Two elevators meet at the middle of a tailplane, and this part carries the inner pivot of both. Take the centre plane and the hinge line as datum.

The tailplane has a symmetrical section, 320 mm chord and 9.5% thick, with its trailing edge 85 mm behind the hinge. Its 0.5 mm skin runs across the middle and ends 4.7 mm ahead of the hinge. Each elevator's end face stands 13.5 mm off centre. From it a 4 mm steel pin runs inward along the hinge line to 5.5 mm off centre. A sheet web starts 12 mm off centre on each side, 22 mm ahead of the hinge.

The elevators swing 25° each way, and each pin carries up to 25 N. The part also fills the gap between the elevators, so the outline stays unbroken. It lives outdoors at -20 to 55 °C. We need 40 a year.

This part is half bracket, half fairing, and its surface follows an aerofoil. At 40 a year that points to printed PA12, which needs no tool and also makes a fair plain bearing for a slow pin.

The front is a tongue 32 mm wide that reaches 45 mm ahead of the hinge. It is set in by the skin's thickness and a 0.17 mm glue line, and is bonded inside the skin. From 24 mm ahead of the hinge the block narrows to 24 mm, which makes room for both webs and leaves 1.5 mm to each elevator. Just behind the skin's edge it steps out to the full section and runs to the trailing edge.

Each side has a 4.3 mm bore, 10 mm deep, on the hinge line. The pin enters by 6.5 mm, so 25 N makes about 1 MPa on the nylon. The two bores stop 4 mm apart, so neither pin can wander into the other.

CAD program (FreeCAD, mm):

```python
"""Elevator hinge block. The centre plane is x = 0; the hinge line lies at y = 2955, z = 0, and +y points aft."""

import math
import FreeCAD as App
import Part
from FreeCAD import Vector

SIDES = (1, -1)  # left, right
RIB_GAP = 0.17
LEADING_EDGE, CHORD, THICK, NOSE = 2720, 320, 0.095, 8.5
SKIN, EDGE = 0.5, 1.2
FLAP = 85
ELEVATOR_SPAN = (12, 912)
WEB_Y = -22
HINGE_Y = LEADING_EDGE + CHORD - FLAP


def naca(u):
    """Half thickness of a NACA four-digit section, by chord."""
    return 5 * THICK * (0.2969 * math.sqrt(u) - 0.126 * u - 0.3516 * u ** 2 + 0.2843 * u ** 3 - 0.1036 * u ** 4)


CHORD_STEPS = [(k / 16) ** 2 for k in range(17)]


def foil(s, side, inset=0.0):
    """Points of one face from the leading to the trailing edge."""
    points = [Vector(s, LEADING_EDGE + inset, 0)]
    for u in (*CHORD_STEPS[1:-1], 1 - 7 / CHORD * (inset > SKIN)):
        slope = (naca(u + 1e-4) - naca(u)) / 1e-4
        n = Vector(0, -slope, side).normalize()
        z = side * (CHORD * naca(u) + EDGE / 2 * u)
        points.append(Vector(s, LEADING_EDGE + u * CHORD, z) - n * inset)
    return points


def panel_body(a, b, inset=0.0):
    upper, lower = (foil(a, side, inset) for side in SIDES)
    points = upper[::-1] + lower[1:]
    curve = Part.BSplineCurve()
    curve.interpolate(Points=points, Parameters=[float(i) for i in range(len(points))])
    wire = Part.Wire([curve.toShape(), Part.LineSegment(points[-1], points[0]).toShape()])
    return Part.Face(wire).extrude(Vector(b - a, 0, 0))


def plan_box(x0, x1, y0, y1, reach=100):
    """A rectangle in the chord plane, measured from the hinge line, cut through the full height."""
    return Part.makeBox(x1 - x0, y1 - y0, 2 * reach, Vector(x0, HINGE_Y + y0, -reach))


# How far ahead of the hinge the skins end.
cove = -0.55 * NOSE

# Bonded into the skin from span a to b; behind this it has the full section and carries a flap's pivot.
a, b = -ELEVATOR_SPAN[0] - 4, ELEVATOR_SPAN[0] + 4
full = panel_body(a, b).common(plan_box(-200, 200, cove + 0.5, 200))
bonded = panel_body(a, b, SKIN + RIB_GAP).common(plan_box(-200, 200, -45, 20))
block = full.fuse(bonded).removeSplitter()

for way in SIDES:
    s = way * ELEVATOR_SPAN[0]
    block = block.cut(plan_box(min(s, s + way * 200), max(s, s + way * 200), WEB_Y - 2, 200))

for way in SIDES:
    s = way * ELEVATOR_SPAN[0]
    block = block.cut(Part.makeCylinder(4.3 / 2, 11, Vector(s + way, HINGE_Y, 0), Vector(-way, 0, 0)))

result = block.removeSplitter()
Part.show(result)
```
